A belt roller turns on two small ball bearings, and this part carries each bearing on a fixed 3 mm pin. The bearing is 5 mm wide with a 5 mm bore; its inner ring is 6.9 mm across and its outer ring begins at 7.3 mm. The outer faces of the two bearings are 14 mm apart, midway between housing walls 20 mm apart. The roller is slid between the walls complete with its bearings, and the pin is pushed through afterwards, so no force from fitting the pin may cross the balls. The roller should keep a little end play. Each bearing carries up to 50 N. The machine uses four, 160 a year.

The part fills two gaps: from the 3 mm pin to the 5 mm bearing bore, and from the bearing to the wall. A sleeve of 5.005 mm presses lightly into the inner ring before the roller goes in. Its bore is 3.03 mm, so the pin then slips through freely.

The sleeve is 4.8 mm long and ends inside the 5 mm ring; a 0.3 mm chamfer starts it straight. Outside the bearing a flange 2.9 mm thick keeps the roller off the wall. Two flanges and the 14 mm between them make 19.8 mm, which leaves 0.2 mm of end play. At 6.8 mm across, the flange touches only the inner ring.

The sleeve's wall is just 1 mm, so it is turned from stainless 303, which cuts cleanly to a close diameter and doesn't rust on the pin.

The model, in CadQuery:

```python
"""Roller bush."""

import cadquery as cq

AXLE_D = 5
ROLLER_ROOM_W = 20
ROLLER_W = 14
ROLLER_PIN_D, ROLLER_END_PLAY = 3, 0.2
BUSH_D, BUSH_L, BUSH_FLANGE_D, BUSH_BORE = AXLE_D + 0.005, 4.8, 6.8, ROLLER_PIN_D + 0.03  # k5 in a bearing's inner ring, free on the pin
BUSH_CHAMFER, BUSH_FLANGE_T = 0.3, (ROLLER_ROOM_W - ROLLER_W - ROLLER_END_PLAY) / 2

bush = (
    cq.Workplane("XY")
    .circle(BUSH_D / 2)
    .extrude(-BUSH_L)
    .faces("<Z")
    .edges()
    .chamfer(BUSH_CHAMFER)
)
flange = cq.Workplane("XY").circle(BUSH_FLANGE_D / 2).extrude(BUSH_FLANGE_T)  # bears on the inner ring alone
bore = (
    cq.Workplane("XY", origin=(0, 0, -BUSH_L))
    .circle(BUSH_BORE / 2)
    .extrude(BUSH_L + BUSH_FLANGE_T)
)

result = bush.union(flange).cut(bore)
```
